The nod of a robot's head comes from a small servo, and this part joins the servo's shaft to the sheet bracket that carries the head.

Measure from the bracket's inner face toward the servo. The shaft is 8 mm thick with a flat 3.5 mm from its centre, and ends 1 mm short of the bracket. The servo's mounting plate begins at 22 mm. Four M3 screws hold the servo to it from the bracket's side; their heads reach up to 19 mm, and two of them lie 13.6 mm from the shaft's axis. The bracket is 2 mm thick and has four 3.4 mm holes on a 20 mm circle; M3 x 8 screws come through it from outside.

The servo gives 2 N m, 4 at its peak, and reverses often. The joint must come apart for a servo change. We build 300 robots a year.

At the peak, four screws at 10 mm radius carry 4/(4 × 0.010) = 100 N each, which is little for M3. The harder place is the shaft: on its flat, 3.5 mm out, 4 N m makes about 1,140 N. Whether one set screw holds that without working loose is to be tested.

I turn the hub from 6061 bright bar, 30 mm across and 16 mm long, with a reamed 8 mm bore. It grips 15 mm of the shaft and keeps 6 mm clear of the servo's plate, and 3 mm of the screw heads on it. An M4 set screw, 11 mm from the bracket, bears on the flat. The hub hides two of the servo's screws, so for a servo change the bracket comes off first; then, with the set screw loosened, the hub slides off the shaft and a key reaches all four. The 30 mm body gives that screw a long thread.

The four M3 threads are 8 mm deep, and the screws use 6 of them. They sit at 45 degrees to the set screw, so the holes don't meet. A jig places all five.

CAD program (CadQuery, mm):

```python
"""Tilt hub. Z is 0 on the bracket's inner face and points away from the servo, so the brief's distances are negative here."""

import cadquery as cq

PITCH = {3: 0.5, 4: 0.7, 5: 0.8, 6: 1, 8: 1.25}
SERVO_SHAFT = (8, 24)
HUB_THREAD = 8
HUB_SET_SCREW = -11
HUB_D = 30
HUB_L = 16
HUB_SCREWS = 20


def drill_depth(size, thread):
    return thread + 3 * PITCH[size]


def tapped(places, size, thread):
    """A blind tapped hole at each of the current locations."""
    return places.cboreHole(size - PITCH[size], size, thread, drill_depth(size, thread))


hub = (
    cq.Workplane("XY")
    .circle(HUB_D / 2)
    .extrude(-HUB_L)
    .edges("%CIRCLE")
    .chamfer(0.4)
    .faces(">Z")
    .workplane(origin=(0, 0, 0))
    .hole(SERVO_SHAFT[0])
)
hub = tapped(hub.polarArray(HUB_SCREWS / 2, 45, 360, 4), 3, HUB_THREAD)

set_screw = cq.Workplane("YZ", origin=(0, 0, HUB_SET_SCREW)).circle(4 / 2).extrude(HUB_D)
hub = hub.cut(set_screw)

result = hub
```
